The lower edge of a vehicle's tail needs a dark skirt that closes the gap between cover and floor and backs a stick-on rubber safety edge. 200 a year.

Datum is the floor under the drive axle. The cast frame behind the skirt has sides 393 mm off the middle, and an end arc of R627 that reaches 553 mm back, with R47 corners. The cover above ends 62 mm up and stands 3 mm further out all round; the two should look like one surface. Wheels of 95 mm radius turn about an axis 95 mm up, in the same plane as the skirt.

The frame has M3 threads on both sides at 200 and 350 mm back, 48 mm up, and 4 mm pegs standing 2.4 mm out of its end arc at 100 mm either side, 33 mm up. The rubber edge is 17 mm high, and its lead enters on the far side 262 mm back, 34 mm up. Keep 20 mm off the floor.

A strip of constant height that bends in one direction only can be laser-cut flat and bent hot over a form. It is 3 mm ABS, which brings it flush with the cover.

It runs from 22 to 61.5 mm above the floor, leaving 0.5 mm under the cover. The front ends are cut to a radius of 104 mm about the axle, 9 mm clear of the tyre.

Four countersunk M3 screws hold the sides. They sit 48 mm up, above the rubber edge, so the skirt comes off without peeling it. On the end arc there are no screws: two 4.5 mm holes drop over the pegs and carry the curve, and the rubber covers them. An 8 mm hole passes the edge's lead. Holes are drilled after bending, in a jig, so that they match the frame.

The part in CadQuery (millimetres):

```python
"""Rear skirt."""

import math
import cadquery as cq

SIDES = (-1, 1)  # near, far
CLEAR = {3: 3.4, 4: 4.5, 5: 5.5, 6: 6.6, 8: 9, 10: 11}
SUNK = {3: 6.72, 5: 11.2, 6: 13.44}  # ISO 10642 heads
TAIL, BODY_R, BODY_Y, CORNER = 556, 630, 396, 50  # end from the axle, radius of its arc, half width and corner radius, at the hem
ARC_X = TAIL - BODY_R  # centre of the rear arc
HEM_Z = 62
SPLIT = 7  # the strip starts this far behind the axle, before the cut round the wheel shortens it
PANEL_T = 3
SKIRT_Z = 22
SKIRT_SCREW_X, SKIRT_SCREW_Z = (200, 350), 48  # above the bumper
PEG_D = 4
PEG_Y = 100
PEG_Z = 33
LEAD_HOLE, LEAD_X, LEAD_Z = 8, 262, 34  # for the bumper's lead and its plug
TRIM_R0 = 103
WHEEL_R = 95

SKIRT_TOP = HEM_Z - 0.5


def plan(inset=0):
    """The rear of the body's outline, as high as the skirt."""
    y, r = BODY_Y - inset, BODY_R - inset
    x = ARC_X + math.sqrt(r**2 - y**2)
    return (
        cq.Workplane("XY", origin=(0, 0, SKIRT_Z))
        .moveTo(SPLIT, -y)
        .lineTo(x, -y)
        .threePointArc((ARC_X + r, 0), (x, y))
        .lineTo(SPLIT, y)
        .close()
        .extrude(SKIRT_TOP - SKIRT_Z)
        .edges("|Z")
        .edges(">X")
        .fillet(CORNER - inset)
    )


wheel = cq.Workplane("XZ").center(0, WHEEL_R).circle(TRIM_R0 + 1).extrude(BODY_R, both=True)
strip = plan().cut(plan(PANEL_T)).cut(wheel)

# near side
strip = (
    strip.copyWorkplane(cq.Workplane("XZ", origin=(0, -BODY_Y, 0)))
    .pushPoints([(x, SKIRT_SCREW_Z) for x in SKIRT_SCREW_X])
    .cskHole(CLEAR[3], SUNK[3], 90, 2 * PANEL_T)
)

# far side
far = cq.Workplane("ZX", origin=(0, BODY_Y, 0))
strip = (
    strip.copyWorkplane(far)
    .pushPoints([(SKIRT_SCREW_Z, x) for x in SKIRT_SCREW_X])
    .cskHole(CLEAR[3], SUNK[3], 90, 2 * PANEL_T)
)
strip = strip.copyWorkplane(far).pushPoints([(LEAD_Z, LEAD_X)]).hole(LEAD_HOLE, 2 * PANEL_T)

# pegs, through the curved rear
strip = (
    strip.copyWorkplane(cq.Workplane("YZ", origin=(TAIL, 0, 0)))
    .pushPoints([(s * PEG_Y, PEG_Z) for s in SIDES])
    .hole(CLEAR[PEG_D], 5 * PANEL_T)
)

result = strip
```
